A hanging powder tank on a firefighting drone must not swing at its lower end, yet must slide out sideways, toward −x, once a 5 mm ball-lock pin with 51 mm grip is drawn. From the neck's axis at the tank's underside (z up), the neck is 36 mm across from z = −2 to −19, with a 42 mm flange above and a wider hexagon below; the part is carried by a fixed 16 mm carbon tube that runs along y at x = 131, z = −4, where the tank's underside is more than 20 mm up. The neck pushes with up to 200 N in any level direction, outdoors, and 200 parts are needed a year.

The neck has to leave toward −x, so the part is a fork open on that side, with a 37 mm gap that gives the neck 0.5 mm all round. The pin crosses both 7 mm prongs at x = −21, just outside the neck, and closes the fork.

I mill it from 6061-T6 plate. The fork is 9 mm thick and lies from z = −14.5 to −5.5, clear of the flange and the hexagon. Round the tube the part rises to 21 mm, so that a full eye with a 16.25 mm bore can be bonded on.

A side push of 200 N acts 120 mm from the eye. That is 24 N m on a section 28 × 9 mm, or about 20 MPa. The body can therefore taper from 51 mm at the fork to 28 mm. Large radii lead from one width to the other.

The model, in build123d:

```python
"""Tank steady. A fork that keeps a tank's neck from swinging; the rail runs along y through its far end.

With the fork's pin drawn, the tank freed at its top and from its pipe and cable, and the antenna that hangs in its way swung up, the tank slides out toward -x for refilling."""

from build123d import *

BAR_D = 16
LOWER_BAR_Z = 245
RAIL_X = 57
TEE_D = 21
TANK_X = 188
TANK_Z = 399
TANK_H = 300
NECK_D = 36
STEADY_T, STEADY_W, STEADY_BORE, STEADY_RAIL = 9, 28, BAR_D + 0.25, (TANK_X - RAIL_X, 0, LOWER_BAR_Z - TANK_Z + TANK_H / 2)
STEADY_GAP, STEADY_PRONG, STEADY_TIP, STEADY_PIN_D = NECK_D + 1, 7, -46, 5
STEADY_Z = STEADY_RAIL[2] - TEE_D / 2
STEADY_PIN_X = -(STEADY_GAP + STEADY_PIN_D) / 2
STEADY_PIN_Z = STEADY_Z + STEADY_T / 2
PIN_PLAY = 0.2
CUT = Mode.SUBTRACT


def outline(corners, plane=Plane.XY):
    """A sketch through corners (u, v) or (u, v, radius)."""
    with BuildSketch(plane) as sketch:
        Polygon(*[c[:2] for c in corners], align=None)
        for corner in corners:
            if len(corner) > 2:
                fillet(sketch.vertices().sort_by_distance((*corner[:2], 0))[0], corner[2])
    return sketch.sketch


def block(xs, ys, zs, r=0, along=Axis.Z, mode=Mode.ADD):
    """A box between two values on each axis, its edges along one axis rounded by r."""
    box = Solid.make_box(*(abs(b - a) for a, b in (xs, ys, zs)), Plane((min(xs), min(ys), min(zs))))
    add(box.fillet(r, box.edges().filter_by(along)) if r else box, mode=mode)


def rod(start, end, d, mode=Mode.ADD):
    way = Vector(end) - Vector(start)
    add(Solid.make_cylinder(d / 2, way.length, Plane(start, z_dir=way)), mode=mode)


def bore(start, end, d):
    rod(start, end, d, CUT)


def both(size):
    return -size / 2, size / 2


eye, side = STEADY_RAIL[0] - TEE_D / 2, STEADY_GAP / 2 + STEADY_PRONG
half = [(STEADY_TIP, side, 3), (14, side, 20), (34, STEADY_W / 2, 20), (eye + TEE_D, STEADY_W / 2)]
with BuildPart() as part:
    extrude(outline([(c[0], -c[1], *c[2:]) for c in half] + half[::-1], Plane.XY.offset(STEADY_Z)), STEADY_T)
    with BuildSketch(Plane.XY.offset(STEADY_Z)):
        SlotCenterPoint((STEADY_TIP, 0), (0, 0), STEADY_GAP)
    extrude(amount=STEADY_T, mode=CUT)
    block((eye, eye + TEE_D), both(STEADY_W), (STEADY_Z, STEADY_Z + TEE_D))
    bore(Vector(STEADY_RAIL) - (0, STEADY_W, 0), Vector(STEADY_RAIL) + (0, STEADY_W, 0), STEADY_BORE)
    bore((STEADY_PIN_X, -side, STEADY_PIN_Z), (STEADY_PIN_X, side, STEADY_PIN_Z), STEADY_PIN_D + PIN_PLAY)

result = part.part
```
